Three gears on the front wall of a sewer crawler's hull turn its nose. They need a cover that holds grease and bears the pinion's free end. Datum: roll axis and hull face; depth counts forward.

- Module 1 gears, to depth 6.8: 28 teeth at y 0, z 0; 24 at y 3.4, z −25.8, with a stud head to depth 7.9; 20 at y 21, z −39.
- The nose's hub, 31 mm across, turns about the roll axis from depth 7.2 forward.
- The pinion's 10 mm hub reaches depth 12.8 and runs in a bronze bush of 13 x 5. It loads the bush with 160 N.
- The hull is brass. Its face ends at z −14, but beyond y 25 at z −2. Above z −14 a 2 mm plate closes the back, on M2.5 screws at y ±14.8, z −11.
- Room: y up to 34, z down to −53. At y −23 the hull's near wall stands forward to depth 12.5, with a corner of 6 mm radius at its foot. Within 30 mm of the roll axis the nose starts at depth 14, elsewhere at 20.
- Sewage outside. 60 a year.

The pinion's bush must line up with the motor, so a bent sheet cover is out. I mill the case from 6061 plate. Two dowels place it on the hull and three sunk M3 screws hold it.

It is 10.3 mm deep. The room for idler and pinion goes 8.2 mm in, clear of the stud's head, and leaves a front wall of 2.1 mm. The pockets follow the gears with 0.65 mm round the tips, so little grease is needed.

Round the roll axis a 31.6 mm hole goes right through. The big gear turns in it, and the nose's hub enters from the front with 0.3 mm all round. That gap keeps most of the grease in, but it is not a seal.

At the pinion a boss 19 mm across stands out to depth 15.5, where the nose leaves room. It holds the bush in a blind seat, cut in the same setting as the gear room.

The back edge at y −18 has a 1.5 mm chamfer. Left square, it would reach 1 mm into the corner at the foot of the hull's near wall and ride up 0.08 mm, and the case would not sit flat. The chamfer ends at z −13, 1 mm above the hull's face, and so leaves the wall round the big gear whole.

Bare 6061 on a brass hull corrodes in sewage, and beside the pinion the wall is only 0.95 mm. So I have the case anodised, with the bush's seat and the dowel holes masked to keep their size. Its back is bedded in sealant on the hull, which also keeps sewage out of the bare dowel holes. The bush is pressed in with retaining compound, which does the same for the joint with its bare seat, and grease covers the seat's floor. A scratch through the coat will still pit, and is touched up with paint.

The part in build123d (millimetres):

```python
"""Roll case. Shuts the roll gears in, packed with grease, and bears the pinion's hub; the nose's hub turns in its opening.
Anodised, with the bush's seat and the dowel holes masked; its back is bedded in sealant on the hull.
The roll axis runs along x at y = 0, z = 65; the hull's face is at x = -152, and depth counts toward -x."""

from math import acos, atan2, cos, degrees, hypot, radians, sin
from build123d import *

RUN = 0.05                      # a running shaft is this much under its hole
PITCH = {2: 0.4, 2.5: 0.45, 3: 0.5, 4: 0.7, 5: 0.8, 6: 1, 8: 1.25, 10: 1.5, 12: 1.5}
CLEAR = {2: 2.4, 2.5: 2.9, 3: 3.4, 4: 4.5, 5: 5.5}
SUNK_HEAD = 2.24                # ISO 10642 head, in diameters
MODULE = 1
PLATE_IN = 34
PLATE_LOW = 12
PIN_D, PIN_L = 3, 6                     # dowels
HULL_Y = PLATE_IN
HULL_FRONT = -152
PINION_TEETH = 20
ROLL_Z = 65
SLEEVE_TEETH = 28
ROLL_TEETH = 24
ROLL_MOTOR = (21, 26)
PINION_BUSH = (13, 5)
PINION_BOSS = (19, 15.5)
ROLL_CASE_T = 10.3
ROLL_CASE_ROOM = 8.2
ROLL_CASE_Y = 18
ROLL_CASE_CHAMFER, CHAMFER_TOP = 1.5, 52        # on the back edge, as far up as the hull's near wall has a corner at its foot
ROLL_PLAY = 0.3
ROLL_CASE_CROWN = [(s * ROLL_CASE_Y, ROLL_Z + ROLL_CASE_Y, 17.5) for s in (1, -1)]
ROLL_CASE_SCREWS, ROLL_CASE_DOWELS = [(3, 18), (-13, 29), (28, 53)], [(-6, 22), (28, 44)]
ROLL_BACK_SCREWS = [(-14.8, 54), (14.8, 54)]
YOKE_HUB = 15.5
WAYS = {"+X": (1, 0, 0), "-X": (-1, 0, 0), "+Y": (0, 1, 0), "-Y": (0, -1, 0), "+Z": (0, 0, 1), "-Z": (0, 0, -1)}
DOWN = (Align.CENTER, Align.CENTER, Align.MAX)
CUT = Mode.SUBTRACT


def at(x, y, z, way="+Z", spin=0):
    """A place whose z axis points along `way`."""
    return Location(Plane((x, y, z), x_dir=(0, 1, 0) if "X" in way else (1, 0, 0), z_dir=WAYS[way])) * Rot(0, 0, spin)


def spots(way, level, points):
    """Places on the face that looks along `way`; each point gives the other two coordinates."""
    k = "XYZ".index(way[1])
    return [at(*p[:k], level, *p[k:], way) for p in points]


def polar(r, angle):
    return r * cos(radians(angle)), r * sin(radians(angle))


def polygon(points):
    """A polygon's face; a corner with a third number is rounded to that radius."""
    if sum(p[0] * q[1] - q[0] * p[1] for p, q in zip(points, points[1:] + points[:1])) < 0:
        points = points[::-1]
    face = Face(Wire.make_polygon([p[:2] for p in points]))
    for p in points:
        if len(p) > 2:
            face = face.fillet_2d(p[2], [face.vertices().sort_by_distance((*p[:2], 0))[0]])
    return face


def outline(points, mode=Mode.ADD):
    add(polygon(points), mode=mode)


def discs(points, d, mode=Mode.ADD):
    with Locations(*points):
        Circle(d / 2, mode=mode)


def drill(places, d, depth, lead=0):
    """Holes down from each place, with a lead-in chamfer if one is given."""
    with Locations(*places):
        Cylinder(d / 2, depth, align=DOWN, mode=CUT)
        if lead:
            Cone(d / 2, d / 2 + lead, lead, align=DOWN, mode=CUT)


def tap(places, d, depth):
    """Blind threads, with the tap drill's run-out below."""
    drill(places, d, depth)
    drill(places, round(d - PITCH[d], 2), depth + 2 * PITCH[d])


def countersink(places, d, depth):
    drill(places, CLEAR[d], depth, (SUNK_HEAD * d - CLEAR[d]) / 2)


def roll_idler_at():
    """The idler between the roll pinion and the sleeve's gear, as (y, z)."""
    a, b = (SLEEVE_TEETH + ROLL_TEETH) * MODULE / 2, (ROLL_TEETH + PINION_TEETH) * MODULE / 2
    dy, dz = ROLL_MOTOR[0], ROLL_MOTOR[1] - ROLL_Z
    y, z = polar(a, degrees(atan2(dz, dy) - acos((a * a + dy * dy + dz * dz - b * b) / (2 * a * hypot(dy, dz)))))
    return y, z + ROLL_Z


ROLL_IDLER = roll_idler_at()

low, far = PLATE_LOW + 0.5, HULL_Y - 0.4
with BuildPart() as case:
    with BuildSketch(Plane.YZ.offset(HULL_FRONT)):
        outline([(-6, low, 3), (far, low, 6), (far, 58, 4), (ROLL_CASE_Y, 58, 5), *ROLL_CASE_CROWN, (-ROLL_CASE_Y, 25, 5)])
    extrude(amount=-ROLL_CASE_T)
    with BuildSketch(Plane.YZ.offset(HULL_FRONT)):
        discs([ROLL_MOTOR], PINION_BOSS[0])
    extrude(amount=-PINION_BOSS[1])
    with BuildSketch(Plane.YZ.offset(HULL_FRONT)):
        for centre, teeth in ((ROLL_IDLER, ROLL_TEETH), (ROLL_MOTOR, PINION_TEETH)):
            discs([centre], (teeth + 2) * MODULE + 1.3)
    extrude(amount=-ROLL_CASE_ROOM, mode=CUT)
    drill([at(HULL_FRONT, 0, ROLL_Z, "+X")], 2 * (YOKE_HUB + ROLL_PLAY), ROLL_CASE_T)
    drill([at(HULL_FRONT - ROLL_CASE_ROOM, *ROLL_MOTOR, "+X")], *PINION_BUSH, 0.3)
    drill(spots("+X", HULL_FRONT, ROLL_CASE_DOWELS), PIN_D + RUN, PIN_L / 2 + 0.5, 0.3)
    countersink(spots("-X", HULL_FRONT - ROLL_CASE_T, ROLL_CASE_SCREWS), 3, ROLL_CASE_T)
    tap(spots("+X", HULL_FRONT, ROLL_BACK_SCREWS), 2.5, 5.5)
    with BuildSketch(Plane.XY):     # the chamfer; its triangle runs out past both faces
        c = ROLL_CASE_CHAMFER
        outline([(HULL_FRONT + c, -ROLL_CASE_Y - c), (HULL_FRONT + c, 2 * c - ROLL_CASE_Y), (HULL_FRONT - 2 * c, -ROLL_CASE_Y - c)])
    extrude(amount=CHAMFER_TOP, mode=CUT)

result = case.part
```
